**Background:** This bar runs across the front of a machining centre's base frame. The sheet-metal front stands on it and the plinth hangs from it.

**Requirements** (x from the machine's middle, y back from the front face, z from the floor)
- Plinth sheet: back face at y = 2 mm; M6 screws at x = ±247, ±741 and ±1235, z = 354.
- Front panels and apron stand at z = 370. M5 screws: panels at x = ±740, ±960 and ±1180, y = 19; apron at x = ±430 and ±590, y = 33.
- Drip sheet behind: front face at y = 42; M5 screws at x = 0 and ±1150, z = 350.
- Corner gussets carry the bar from below at z = 330, from x = ±1210 outward.
- The plinth's corners start to curve at x = ±1288.
- Load: up to 0.9 kN a side, centred on x = ±960.
- Coolant drips. All screws are driven from outside the bar. 120 a year.

Sheets meet this bar on the front, top and back, and it is carried from below. A square tube offers four flat faces for that, so it is sawn from 40 × 40 × 3 mm tube in S235, which welds readily to the gussets.

Nobody can hold a nut inside a 2.5 m tube, so all 19 holes are tapped in the wall. With 3 mm an M6 gets three turns of thread and an M5 nearly four, enough for sheet covers. One jig places them all.

The bar is 2560 mm long and ends 8 mm before the plinth's corners begin to curve.

From the gusset's edge to the load is 250 mm, so the tube works at 900 × 250 / 4850 = 46 N/mm². Stiffness is the weaker point: alone it would sag about 8 mm in the middle. The deep plinth sheet, screwed along its face, has to stiffen it; what sag remains is to be tested.

CAD program (CadQuery, mm):

```python
"""Front bar."""

import cadquery as cq

HALF_WIDTH = 1350
SHEET = 2


def row(count, pitch, middle=0):
    return [middle + (k - (count - 1) / 2) * pitch for k in range(count)]


PLINTH_Z = (20, 370)
POST = 70
PANEL_END = HALF_WIDTH - POST
TUBE, TUBE_WALL, TUBE_R = 40, 3, 4
TUBE_Z = PLINTH_Z[1] - TUBE / 2
TUBE_Y = SHEET + TUBE / 2
SCREW_IN = 19

# Screw holes, from the middle of the bar
PLINTH_SCREWS = [(x, 354 - TUBE_Z) for x in row(6, 494)]
DRIP_SCREWS = [(x, 0) for x in row(3, 1150)]
PANEL_FOOT_SCREWS = [(x, SCREW_IN - TUBE_Y) for x in row(3, 220, 960) + row(3, 220, -960)]
APRON_FOOT_SCREWS = [(x, 33 - TUBE_Y) for x in (-590, -430, 430, 590)]
HOLE_DEPTH = 2 * TUBE_WALL  # through one wall, into the hollow


def tube(length, size=TUBE, wall=TUBE_WALL, radius=TUBE_R):
    inside = size - 2 * wall
    hollow = cq.Workplane("XY").box(length, inside, inside).edges("|X").fillet(radius - wall)
    return cq.Workplane("XY").box(length, size, size).edges("|X").fillet(radius).cut(hollow)


bar = tube(2 * PANEL_END)

# M6 in the front
bar = (
    bar.copyWorkplane(cq.Workplane("XZ", origin=(0, -TUBE / 2, 0)))
    .pushPoints(PLINTH_SCREWS)
    .circle(6 / 2)
    .cutBlind(-HOLE_DEPTH)
)

# M5 in the rear
bar = (
    bar.copyWorkplane(cq.Workplane("XZ", origin=(0, TUBE / 2, 0)))
    .pushPoints(DRIP_SCREWS)
    .circle(5 / 2)
    .cutBlind(HOLE_DEPTH)
)

# M5 in the top
bar = (
    bar.copyWorkplane(cq.Workplane("XY", origin=(0, 0, TUBE / 2)))
    .pushPoints(PANEL_FOOT_SCREWS + APRON_FOOT_SCREWS)
    .circle(5 / 2)
    .cutBlind(-HOLE_DEPTH)
)

result = bar
```
